An adapter is needed between a robot's tool flange and a collision sensor that carries the torch. Distances are ahead of the tool face; angles are about its axis.

- Flange: spigot Ø55, 3 high; six M4 threads on a 62 circle from 0°; a 4 mm dowel at 30° on that circle, standing out by 5.
- Sensor: its face lies at 40. It has a pilot Ø74, 6 long, four M5 screws on an 86 circle from 45°, and a hole for a 4 mm dowel at radius 43 and 0°.
- A 24 mm torch cable passes through the middle.
- The wrist's cap, Ø108, ends 3 behind the tool face and doesn't turn with the part. A 4 mm gauge pin at radius 53 and 90° must drop into both at zero.
- 6 kg hang on it; the torque peaks at 20 N·m.
- 400 a year.

Every gram here loads the wrist, so I choose 6061-T6, turned from tube. The shape is a pot: an 8 mm floor bolted to the flange, and a wall that carries the sensor.

The floor has a Ø55 recess, 3.5 deep, over the 3 mm spigot, so it seats on the face and not on the spigot. The M4 heads lie inside the pot, where the Ø74 bore gives a key free access before the sensor goes on. The same bore takes the sensor's pilot.

At the front the wall runs from 37 to 51 in radius, which leaves 3.5 inside and 5.5 outside the M5 threads. Dowels clock both joints. The rim starts 2 ahead of the tool face, clear of the cap, and has a notch for the gauge pin. Its sides run straight out, as a round notch of 4 at radius 53 would leave a mouth only 3.5 wide in this rim of radius 54. The cap has a flat there, 52.5 from the axis, which opens its own notch, so a pin 20 long drops into both. Eight flutes, 3 deep, give a grip. Black anodising protects it.

The part in CadQuery (millimetres):

```python
"""Torch mount. Its axis is z, which starts at the wrist centre: the tool face lies at z = 115, and the sensor's face at 155."""

import math
import cadquery as cq

FLANGE_X = 115  # wrist centre to the tool flange
PIN_FIT = 0.02  # a dowel's hole is reamed so much under size in the piece that keeps it, and so much over in the other
ZERO_PIN = 4  # each axis is at its zero when a gauge pin of this size goes into both of its links
PITCH = {5: 0.8}  # ISO 261
CLEAR = {4: 4.5}  # ISO 273

MOUNT_FRONT = 155
MOUNT_SEAT = FLANGE_X + 8  # the heads of the mount's screws bear here
SENSOR_PILOT = 74
MOUNT = [(28, FLANGE_X), (40, FLANGE_X), (40, FLANGE_X + 2), (52, FLANGE_X + 2), (54, FLANGE_X + 4), (54, 142), (51, 145), (51, MOUNT_FRONT), (SENSOR_PILOT / 2 + 0.5, MOUNT_FRONT),
         (SENSOR_PILOT / 2, MOUNT_FRONT - 0.5), (SENSOR_PILOT / 2, MOUNT_SEAT), (22.5, MOUNT_SEAT), (22.5, FLANGE_X + 3.5), (27.5, FLANGE_X + 3.5), (27.5, FLANGE_X + 0.5)]


def polar(r, angle):
    return r * math.cos(math.radians(angle)), r * math.sin(math.radians(angle))


def turned(profile):
    """A profile of (radius, level) points, revolved about z."""
    return cq.Workplane("XZ").polyline(profile).close().revolve(360, (0, 0), (0, 1))


def tap(level, at, d, depth):
    """A threaded hole, cut downwards from level."""
    r = d / 2
    core, drilled = r - PITCH[d] / 2, depth + 2 * PITCH[d]
    tool = turned([(0, 0), (r, 0), (r, -depth), (core, -depth), (core, -drilled), (0, -drilled - 0.36 * core)])
    return tool.translate((*at, level))


def ream(level, at, d, depth, sense):
    """A dowel's hole, cut from level upwards (sense 1) or downwards (sense -1)."""
    r = d / 2
    profile = [(0, 0), (r, 0), (r, depth + 0.8), (r - 0.1, depth + 0.8), (r - 0.1, depth + 1.5), (0, depth + 1.5 + 0.36 * r)]
    return turned([(x, sense * z) for x, z in profile]).translate((*at, level))


mount = turned(MOUNT)

# holes for M4
mount = mount.cut(
    cq.Workplane("XY", origin=(0, 0, FLANGE_X))
    .polarArray(31, 0, 360, 6)
    .circle(CLEAR[4] / 2)
    .extrude(MOUNT_SEAT - FLANGE_X)
)

# M5 threads
for k in range(4):
    mount = mount.cut(tap(MOUNT_FRONT, polar(43, 45 + 90 * k), 5, 10 + 1.5 * PITCH[5] + 0.5))

# hole for the flange's dowel, and seat of the sensor's dowel
mount = mount.cut(ream(FLANGE_X, polar(31, 30), 4 + PIN_FIT, 5, 1))
mount = mount.cut(ream(MOUNT_FRONT, (43, 0), 4 - PIN_FIT, 5, -1))

# notch for the zeroing pin, which runs straight out through the rim
mount = mount.cut(
    cq.Workplane("XY", origin=(0, 0, FLANGE_X + 2))
    .center(0, 54.5)
    .slot2D(3 + ZERO_PIN, ZERO_PIN, 90)
    .extrude(8)
)

# grip flutes
mount = mount.cut(
    cq.Workplane("XY", origin=(0, 0, FLANGE_X + 1.5))
    .polarArray(59, 22.5, 360, 8)
    .circle(8)
    .extrude(MOUNT_FRONT - FLANGE_X - 1.5)
)

result = mount
```
